The robot's gripper is opened and closed by a nut that a screw pushes back and forth. Please do the screw. Datum is the gearmotor's face. The motor's shaft ends in a tang 3.96 mm thick and 8 mm wide, from 3.5 to 9 mm. A sealed double-row bearing, 10 × 26 × 12, lies at 12 to 24 mm and takes thrust both ways; behind it you have a 19 mm bore. Ahead, the screw passes a 13.5 mm hole that ends at 51.8 mm.

The bronze nut is 12 mm long and will be tapped to suit. Its middle travels from 57.8 to 77.2 mm, in about 7 seconds at 55 rpm. The motor stalls at 4.5 Nm. The nut must not creep back when the current is off. Some grit and water get at the thread. 60 a year.

The nut travels 19.4 mm in 7 seconds at 55 rpm, or 6.4 turns, so the lead is 3 mm. The thread is Tr12 × 3, and at its pitch diameter of 10.5 mm that is a lead angle of 5.2 degrees. It holds by itself while friction stays above about 0.09, which should be tried with grease. With friction of 0.1, stall gives about 4.4 kN.

The narrowest place is the 8.2 mm runout neck behind the thread. There 4.4 kN makes 83 MPa and 4.5 Nm makes 42 MPa in shear, modest for 42CrMo4.

The bearing sits between a 13 mm shoulder and a locknut on an M10 × 0.75 thread, so it takes force both ways. A 4 mm slot in the end takes the motor's tang with 0.5 mm of end play, so no thrust reaches the motor. The drive thread runs from 46 to 86 mm and covers the nut at both ends of its travel. The piece is turned, and threaded from both ends.

The model, in CadQuery:

```python
"""Lead screw. z runs along it toward the nut, and the gearmotor's face lies at z = 150."""

import cadquery as cq

PIVOT_X = 190
PITCH = {3: 0.5, 4: 0.7, 5: 0.8, 6: 1, 8: 1.25, 10: 0.75, 12: 1.5, 16: 1.5, 20: 1}
LEAD_IN = 0.5

SPINDLE_FACE = PIVOT_X - 19
GRIP_MOTOR_FACE = PIVOT_X - 40
SCREW_END = PIVOT_X + 46
SCREW_START = GRIP_MOTOR_FACE + 4
SCREW_BEARING_Z = SPINDLE_FACE - 9
LOCK_THREAD_END = SCREW_BEARING_Z - 0.5

profile = [
    (0, SCREW_START),
    (10 / 2 - LEAD_IN, SCREW_START),
    (10 / 2, SCREW_START + LEAD_IN),
    (10 / 2, LOCK_THREAD_END),
    (9 / 2, LOCK_THREAD_END),
    (9 / 2, LOCK_THREAD_END + 2 * PITCH[10]),
    (10 / 2, LOCK_THREAD_END + 2 * PITCH[10]),
    (10 / 2, SCREW_BEARING_Z + 12),
    (13 / 2 - LEAD_IN, SCREW_BEARING_Z + 12),
    (13 / 2, SCREW_BEARING_Z + 12 + LEAD_IN),
    (13 / 2, PIVOT_X - LEAD_IN),
    (13 / 2 - LEAD_IN, PIVOT_X),
    (8.2 / 2, PIVOT_X),
    (8.2 / 2, PIVOT_X + 6),
    (12 / 2 - LEAD_IN, PIVOT_X + 6),
    (12 / 2, PIVOT_X + 6 + LEAD_IN),
    (12 / 2, SCREW_END - LEAD_IN),
    (12 / 2 - LEAD_IN, SCREW_END),
    (0, SCREW_END),
]

screw = cq.Workplane("XZ").polyline(profile).close().revolve(360, (0, 0, 0), (0, 1, 0))
slot = cq.Workplane("XY").workplane(offset=GRIP_MOTOR_FACE).rect(4, 12).extrude(9.5)

result = screw.cut(slot)
```
